This shaft joins one side beam of a rover to a differential gear. Distances are from the rover's centre plane, outward.

A mitre gear (bore 25, one 8 mm keyway) sits at 28 to 56, then a 2 mm shim, then a 6205 bearing at 58 to 73 that locates the shaft. A 12 mm stop pin crosses it at 89. An encoder with a 35 mm bore clamps on at 162 to 184. A 6006 bearing sits at 282 to 295, then a loose 25 mm sleeve. The beam's hub, of 7075-T6 aluminium with a 50 mm boss, spans 320 to 374.9, with a 28 H7 bore and two opposite 8 mm keyways. An M8 screw and washer at each end clamp gear and hub. With the beam level, the gear's keyway is on top, the hub's are at top and bottom, and the stop pin lies fore and aft.

Worst case: 535 N up and 428 N outward at 695, 372 below the axis, with 280 N m of torque either way from hub to pin. Gear torque is small. Some dust. Four a year.

Bending and torque together stress the shaft most where the hub starts. With two keyways in 28 mm, 359 N m of bending gives 241 MPa and the torque 77 MPa in shear, about 275 MPa combined before notch effects. Quenched and tempered 42CrMo4 leaves room for the keyways' corners. The steps are another matter: at 294.5 the 28 mm shaft sees 173 MPa of bending, and a sharp inside corner can treble that. So the corners at 73 and 282 each have a 0.6 mm fillet, which clears the bearings' 1 mm corners. The one at 294.5 has 0.4 mm: its step is only 1 mm high with a 0.5 mm chamfer, so 0.6 won't fit, and 0.4 ends short of the sleeve. That still raises the bending there about 2.4 times, to 415 MPa, but the steel yields above 650.

The shaft is turned from both ends and its seats are ground. It steps from 25 mm to 35 between the bearings, then to 30 and 28, so everything goes on from its own end. The shoulder at 73 locates the shaft against the 6205. The 35 mm middle suits the encoder and leaves metal beside the 12 mm cross hole.

The hub seat is ground 0.03 mm over size. That press keeps the hub from working on its keys as the beam rocks, but it can't bear the worst case alone: with the bore at the top of H7 only 0.009 mm of it is left, which holds about 75 N m at a friction of 0.15. So the two keys, counted as one and a half, are reckoned for the whole 280 N m. They see about 106 MPa, and the hub yields above 400. The shaft ends at 374, 0.9 mm inside the hub, so the end washer clamps the hub and not the shaft.

The model, in OpenSCAD:

```openscad
// Half-shaft. Z runs outward from the rover's centre plane; Y is up when the beam is level.

$fn = 96;
eps = 0.01;

// M8 thread
M = 8;
PITCH = 1.25;
CORE = 6.8;
LEAD_IN = 0.5;
GAP = 0.1;
NIP = 0.5;
PRESS = 0.03;

// Depth of the core hole under a blind thread.
function drill_depth(thread) = thread + 3 * PITCH;

GEAR_FRONT = 28;
GEAR_BACK = 56;
SHAFT_D = 30;
SHAFT_END_D = 25;
SHAFT_MIDDLE_D = 35;
HUB_BORE = 28;
SHIM = 2;
KEY = [8, 7];
KEY_SEAT = 4;
B6006 = [30, 55, 13];
B6205 = [25, 52, 15];
INNER_BEARING_Y = GEAR_BACK + SHIM;
CARRIER_END = INNER_BEARING_Y + B6205[2] + 4;
PIVOT_Y = 298;
PIVOT_LIP = 3;
OUTER_BEARING_Y = PIVOT_Y - PIVOT_LIP - B6006[2];
STOP_Y = CARRIER_END + 12;
STOP_PIN = [12, 120];
THREAD_DEPTH = 20;  // blind threads
BEAM_W = 40;
BEAM_Y = 392;
BEAM_IN = BEAM_Y - BEAM_W / 2;
HUB_PILOT = [40, 3];
HUB_NOSE = GAP - HUB_PILOT[1];
SHAFT_START = GEAR_FRONT + 0.5;
SHAFT_STOP = BEAM_IN - HUB_NOSE - 0.9;
SHAFT_SHOULDERS = [INNER_BEARING_Y + B6205[2], OUTER_BEARING_Y, OUTER_BEARING_Y + B6006[2] - NIP];
// station and length; the hub is pressed on, over two keys
GEAR_KEY = [43, 25];
HUB_KEY = [346, 50];
KEYS = [[SHAFT_END_D, GEAR_KEY, 1], [HUB_BORE, HUB_KEY, 1], [HUB_BORE, HUB_KEY, -1]];  // shaft, key and side
SHOULDER_R = 0.6;  // fillets at the bearings' shoulders, inside their 1 mm corners
STEP_R = 0.4;      // at the low step to the hub's seat
END_CHAMFER = 1;

// Arc between a seat of diameter d and its shoulder at z; the seat lies above (way = 1) or below (way = -1).
function fillet(d, z, r, way) = [
    for (a = [0:7.5:90])
        let (t = 225 + 45 * way - a)
        [d / 2 + r + r * cos(t), z + way * r + r * sin(t)]
];

// The outline of the turned shaft, as [radius, z].
module half_section() {
    end_r = SHAFT_END_D / 2;
    middle_r = SHAFT_MIDDLE_D / 2;
    outer_r = SHAFT_D / 2;
    hub_r = (HUB_BORE + PRESS) / 2;
    polygon(concat(
        [[0, SHAFT_START],
         [end_r - END_CHAMFER, SHAFT_START],
         [end_r, SHAFT_START + END_CHAMFER]],
        fillet(SHAFT_END_D, SHAFT_SHOULDERS[0], SHOULDER_R, -1),
        [[middle_r - 1.5, SHAFT_SHOULDERS[0]],
         [middle_r, SHAFT_SHOULDERS[0] + 1.5],
         [middle_r, SHAFT_SHOULDERS[1] - 0.2],
         [middle_r - 0.2, SHAFT_SHOULDERS[1]]],
        fillet(SHAFT_D, SHAFT_SHOULDERS[1], SHOULDER_R, 1),
        [[outer_r, SHAFT_SHOULDERS[2] - LEAD_IN],
         [outer_r - LEAD_IN, SHAFT_SHOULDERS[2]]],
        fillet(HUB_BORE + PRESS, SHAFT_SHOULDERS[2], STEP_R, 1),
        [[hub_r, SHAFT_STOP - END_CHAMFER],
         [hub_r - END_CHAMFER, SHAFT_STOP],
         [0, SHAFT_STOP]]
    ));
}

module keyway(d, key, way) {
    translate([0, way * (d / 2 - KEY_SEAT), key[0]])
        rotate([-90 * way, 0, 0])
            hull()
                for (side = [-1, 1])
                    translate([0, side * (key[1] - KEY[0]) / 2, 0])
                        cylinder(d = KEY[0], h = 2 * KEY_SEAT);
}

// Blind thread down from z = 0, with the core hole under it.
module tapped() {
    translate([0, 0, -THREAD_DEPTH])
        cylinder(d = M, h = THREAD_DEPTH + eps);
    translate([0, 0, -drill_depth(THREAD_DEPTH)])
        cylinder(d = CORE, h = drill_depth(THREAD_DEPTH));
}

difference() {
    rotate_extrude() half_section();

    for (k = KEYS)
        keyway(k[0], k[1], k[2]);

    // stop pin
    translate([0, 0, STOP_Y])
        rotate([0, 90, 0])
            cylinder(d = STOP_PIN[0], h = 2 * SHAFT_MIDDLE_D, center = true);

    translate([0, 0, SHAFT_START]) mirror([0, 0, 1]) tapped();
    translate([0, 0, SHAFT_STOP]) tapped();
}
```
